- This sheet closes the infeed end of a checkweigher's stand against draughts, and other parts hang on it. Depths are from the front leg's middle, heights from the floor.
- Behind it, the stand offers M5 threads: in the leg at heights 425, 485 and 535; in the side rail at height 530, depths 333 and 622.5. The welded rail may sit 3 mm off along its length.
- The sheet must offer M5 threads for the front shield (depth 0, height 665), the rear shield (622.5; 580 and 665) and a sensor bracket (558; 652 and 680).
- Inner faces of front and rear shields: depths -21.5 and 644.
- The weighed belt's underside is at 710 and runs outward here. Keep at least 3 mm clear.
- Two fixed 8 mm stop bolts stand inside, 18 mm from the sheet's outer face.
- Load: half the front shield's 22 N. Damp wiping.
- 200 a year.

The sheet closes an end and carries a few light things, so 1 mm 304 stainless is enough, laser cut, bent and brushed.

- **Fixing:** three 5.5 mm holes at the leg set its place. At the side rail it has slots 6 mm longer than they are wide, which take up the rail's 3 mm either way.
- **Threads:** 1 mm of sheet holds little more than one turn of M5. Five 6.4 mm holes take pressed-in nuts instead, and their edges stay square so that the nuts grip.
- **Length 659.5 mm:** each end stops 3 mm short of the neighbouring shield's inner face, clear of its bend.
- **Top at 695 mm:** this leaves 15 mm to the moving, weighed belt. The belt runs outward here, so it pushes a finger away and doesn't draw it in.
- **Lip:** the top edge is folded 12 mm inward, which stiffens it and turns the cut edge away from hands. It ends 6 mm short of the stop bolts.

The model, in FreeCAD:

```python
"""Infeed shield."""

import math

import FreeCAD as App
import Part
from FreeCAD import Vector

RIGHT = Vector(1, 0, 0)
CLEAR = {3: 3.4, 4: 4.5, 5: 5.5, 6: 6.6, 8: 9, 16: 17}
CLINCH = {4: (5.4, 7.9), 5: (6.4, 8.7)}  # self-clinching nut: hole, body
SHEET_BREAK = 0.2  # brushed off the cut edges that a hand meets, on sheets too large for the tumbler
TUBE = 40
WELD_SCATTER = 3  # a welded stand holds its width and depth to this, either way; what is screwed across it has slots
STAND_D = 780
STAND_Y0 = -308
STAND_Z1 = 550
STAND_Y1 = STAND_Y0 + STAND_D
LEG_YS = (STAND_Y0 + TUBE / 2, STAND_Y1 - TUBE / 2)
TOP_RAIL_Z = STAND_Z1 - TUBE / 2
SHIELD_Z0 = 410
FRONT_SHIELD_Y, REAR_SHIELD_Y = STAND_Y0 - 2.5, 357
END_SHIELD_T, END_SHIELD_LIP, END_SHIELD_INSET = 1, 12, 4
INFEED_SHIELD_Z1 = 695
SHIELD_SCREW_IN = LEG_YS[0] - FRONT_SHIELD_Y
LEG_SCREW_ZS, UPPER_SCREW_Z = (425, 485, 535), 665
REAR_SCREW_Y, REAR_SCREW_ZS = REAR_SHIELD_Y - SHIELD_SCREW_IN, (580, UPPER_SCREW_Z)
END_SCREW_YS = (45, REAR_SCREW_Y)
ENTRY_Y = 270
ENTRY_SCREW_ZS = (652, 680)


def drill(sheet, points, d, depth):
    """Holes that go in from each point, against RIGHT."""
    return sheet.cut([Part.makeCylinder(d / 2, depth, p, -RIGHT) for p in points])


def folded(y, high, lip, t):
    """The section of a bent sheet at y. The inside radius is t."""
    r = 2 * t  # outside radius
    s = math.sqrt(0.5)
    x, z = -r, high - r  # centre of the bend
    outside = Part.Arc(Vector(0, y, z), Vector(x + r * s, y, z + r * s), Vector(x, y, high))
    inside = Part.Arc(Vector(x, y, high - t), Vector(x + t * s, y, z + t * s), Vector(-t, y, z))
    return Part.Face(Part.Wire([
        Part.makeLine(Vector(0, y, 0), Vector(0, y, z)),
        outside.toShape(),
        Part.makeLine(Vector(x, y, high), Vector(-lip, y, high)),
        Part.makeLine(Vector(-lip, y, high), Vector(-lip, y, high - t)),
        Part.makeLine(Vector(-lip, y, high - t), Vector(x, y, high - t)),
        inside.toShape(),
        Part.makeLine(Vector(-t, y, z), Vector(-t, y, 0)),
        Part.makeLine(Vector(-t, y, 0), Vector(0, y, 0)),
    ]))


def slot(y, z, length, d, depth):
    """A slot along y that goes in from x = 0; length is between the end centres."""
    r, y0, y1 = d / 2, y - length / 2, y + length / 2
    outline = Part.Wire([
        Part.makeLine(Vector(0, y0, z - r), Vector(0, y1, z - r)),
        Part.Arc(Vector(0, y1, z - r), Vector(0, y1 + r, z), Vector(0, y1, z + r)).toShape(),
        Part.makeLine(Vector(0, y1, z + r), Vector(0, y0, z + r)),
        Part.Arc(Vector(0, y0, z + r), Vector(0, y0 - r, z), Vector(0, y0, z - r)).toShape(),
    ])
    return Part.Face(outline).extrude(RIGHT * -depth)


def break_outline(sheet, t, edge):
    """Breaks a sheet's outline on both skins. Holes stay square, as clinch nuts need them."""
    box = sheet.BoundBox
    sides = []
    for side in sheet.Edges:
        c = side.CenterOfMass
        on_outline = min(c.y - box.YMin, box.YMax - c.y, c.z - box.ZMin, c.x - box.XMin) < 0.01
        if on_outline and side.Length > 1.2 * t:
            sides.append(side)
    return sheet.makeChamfer(edge, sides)


def end_shield(top):
    """Outer face on x = 0, lower edge at z = 0, which is 410 above the floor. The front leg's middle lies at y = -288."""
    high, y0, y1 = top - SHIELD_Z0, FRONT_SHIELD_Y + END_SHIELD_INSET, REAR_SHIELD_Y - END_SHIELD_INSET
    sheet = folded(y0, high, END_SHIELD_LIP, END_SHIELD_T).extrude(Vector(0, y1 - y0, 0))
    sheet = drill(sheet, [Vector(0, LEG_YS[0], z - SHIELD_Z0) for z in LEG_SCREW_ZS], CLEAR[5], END_SHIELD_T)
    sheet = sheet.cut([slot(y, TOP_RAIL_Z - SHIELD_Z0, 2 * WELD_SCATTER, CLEAR[5], END_SHIELD_T) for y in END_SCREW_YS])
    nuts = [Vector(0, LEG_YS[0], UPPER_SCREW_Z - SHIELD_Z0)]
    nuts += [Vector(0, REAR_SCREW_Y, z - SHIELD_Z0) for z in REAR_SCREW_ZS]
    return drill(sheet, nuts, CLINCH[5][0], END_SHIELD_T)


sheet = end_shield(INFEED_SHIELD_Z1)
sheet = drill(sheet, [Vector(0, ENTRY_Y, z - SHIELD_Z0) for z in ENTRY_SCREW_ZS], CLINCH[5][0], END_SHIELD_T)  # entry sensor's bracket
result = break_outline(sheet, END_SHIELD_T, SHEET_BREAK)
Part.show(result)
```
